A motion platform needs its moving deck: a round top, at least 900 mm across, that carries 300 kg on three universal joints. Indoor use, 100 a year.

- Datum: centre of the underside. Joints sit at radius 400 mm, 120° apart, the first at (0, −400), and reach out to radius 444 mm. Each joint's foot is 79 mm wide across the radius.
- Each joint is held from below by four M8 screws, at ±31.5 mm across and ±24 mm along the radius. They enter the deck by 15 mm.
- Two 6 × 16 mm dowels per joint, 35 mm inward and outward of its centre, must stand 6 mm out of the underside.
- Payload: eight M8 threads on a 500 mm circle, 45° apart, the first at 15° from +x.
- A joint pushes up with 2.3 kN in normal motion, and up to 8 kN in an emergency stop.
- Mass at most 45 kg. The top must be flat.

Weight rules out steel: a plate of this size would weigh 111 kg. I take 6061-T6, 1,000 mm across and 18 mm thick, at 38 kg. The rim stands 56 mm outside the joints.

For strength I count only a strip 79 mm wide over each joint, less one 8.6 mm hole. At the payload circle, 150 mm from the joint, 2.3 kN gives 345 N·m on 3,800 mm³, or 91 MPa. The emergency stop would bring 316 MPa, above the alloy's yield, but the load spreads on its way in from the joint: over a width of 200 mm it is about 116 MPa.

A router cuts the disc from plate with no tooling. All twenty M8 threads go right through and are countersunk to 8.6 mm on both faces. The joint screws enter by 15 mm and stay below the top. The dowel holes are blind, 11 mm deep, reamed to 5.98 mm so that the dowels press in. The rim has a 1 mm chamfer on both faces.

The part in CadQuery (millimetres):

```python
"""Table."""

import math
import cadquery as cq

LEG_R = 400
LEG_ANGLES = (0, 120, 240)
LEAD_IN = 0.5  # chamfer at the mouths of the dowel holes
DOWEL_D = 6
DOWEL_L = 16
DOWEL_OUT = 6
DOWEL_TIGHT = DOWEL_D - 0.02
DOWEL_IN, DOWEL_ROOM = DOWEL_L - DOWEL_OUT, 1
YOKE_HOLES = [(sx * 24, sy * 31.5) for sx in (-1, 1) for sy in (-1, 1)]
YOKE_DOWELS = [(-35, 0), (35, 0)]
TABLE_D, TABLE_T, TABLE_EDGE = 1000, 18, 1
TABLE_SINK_D = 8.6  # the tapped holes are countersunk on both faces
PAYLOAD_PCD, PAYLOAD_COUNT, PAYLOAD_START = 500, 8, 15


def on_legs(points):
    """The same (x, y) of each leg, seen from the platform's centre."""
    turns = [(math.cos(math.radians(a)), math.sin(math.radians(a))) for a in LEG_ANGLES]
    return [(x * c - (y - LEG_R) * s, x * s + (y - LEG_R) * c) for c, s in turns for x, y in points]


def polar(r, angle):
    return r * math.cos(math.radians(angle)), r * math.sin(math.radians(angle))


TABLE_JOINT_HOLES = [(y, x) for x, y in YOKE_HOLES]
TABLE_DOWELS = [(y, x) for x, y in YOKE_DOWELS]
TABLE_HOLES = on_legs(TABLE_JOINT_HOLES) + [polar(PAYLOAD_PCD / 2, PAYLOAD_START + k * 360 / PAYLOAD_COUNT) for k in range(PAYLOAD_COUNT)]

# the underside looks down, so its y axis is reversed
UNDERSIDE = cq.Plane(origin=(0, 0, 0), xDir=(1, 0, 0), normal=(0, 0, -1))

table = (
    cq.Workplane("XY")
    .circle(TABLE_D / 2)
    .extrude(TABLE_T)
    .edges("%CIRCLE")
    .chamfer(TABLE_EDGE)
    .faces(">Z")
    .workplane(origin=(0, 0, 0))
    .pushPoints(TABLE_HOLES)
    .hole(8)  # tapped M8
    .edges("%CIRCLE")
    .edges(cq.selectors.RadiusNthSelector(0))
    .chamfer((TABLE_SINK_D - 8) / 2)
)

dowel_holes = (
    cq.Workplane(UNDERSIDE)
    .add(table.val())
    .pushPoints([(x, -y) for x, y in on_legs(TABLE_DOWELS)])
    .cskHole(DOWEL_TIGHT, DOWEL_D + 2 * LEAD_IN, 90, depth=DOWEL_IN + DOWEL_ROOM)
)

result = dowel_holes
```
